- Carries two motor cables, 8.5 and 6 mm thick, across the inside of a vehicle frame and clear of the lift in its middle.
- Datum: vehicle centreline, heights from the floor.
- It stands on two upright beams, each 6 mm thick, with outer faces at y ±218 and top edges at 197 mm. Each beam has a notch there, 6.4 mm wide and 10 mm deep.
- Two cable clips hold the bundle at y ±120, with its axis 255 mm high. Each clip has one M5 screw, 14.5 mm below that axis.
- Load: the cables' weight and a tug by hand during service. Nothing moves.
- Indoors, in a closed body.
- Needed: 100 a year.

The cables weigh little, so the beams' notches decide the thickness: 6 mm plate drops into 6.4 mm slots and stands upright for welding. It is S235, laser-cut in one pass, with no bends.

The plate is 436 mm long, to reach both beams' outer faces, and 85 mm high from the notch floors at 187 to 272 mm. That puts 17 mm of plate above the bundle's axis, so each clip lies against metal over its full height. Between the beams there is nothing to stand on, so I cut away a 364 mm wide opening. It leaves a foot 36 mm wide at each end and a bar 45 mm deep across the top. The clip screws sit 240.5 mm high in that bar, in M5 threads that use the full 6 mm. The upper corners are rounded to 15 mm.

The part in CadQuery (millimetres):

```python
"""Cable bridge, drawn lying flat: x runs across the vehicle from its centreline (y in the brief), y is the height from the floor, z the plate's thickness."""

import cadquery as cq

SILL_Z = 197
PLATE_T = 6
BEAM_Y = 212
BEARER = (36, 456, 10)
BRIDGE_TOP = 272
CLIP_Y = 120
CLIP_Z = 255
CLIP_SCREW = 14.5
SIDES = (1, -1)


def holes(points, diameter):
    """Round holes through the plate."""
    return cq.Workplane("XY").pushPoints(points).circle(diameter / 2).extrude(PLATE_T)


def windows(points, width, height, radius):
    """Openings with round corners through the plate."""
    return (
        cq.Workplane("XY")
        .pushPoints(points)
        .rect(width, height)
        .extrude(PLATE_T)
        .edges("|Z")
        .fillet(radius)
    )


foot = SILL_Z - BEARER[2]
bridge = (
    cq.Workplane("XY")
    .center(0, (foot + BRIDGE_TOP) / 2)
    .rect(2 * (BEAM_Y + PLATE_T), BRIDGE_TOP - foot)
    .extrude(PLATE_T)
    .edges("|Z and >Y")
    .fillet(15)
    .cut(windows([(0, SILL_Z)], 2 * BEAM_Y - 60, 60, 15))
    .cut(holes([(s * CLIP_Y, CLIP_Z - CLIP_SCREW) for s in SIDES], 5))
)

result = bridge
```
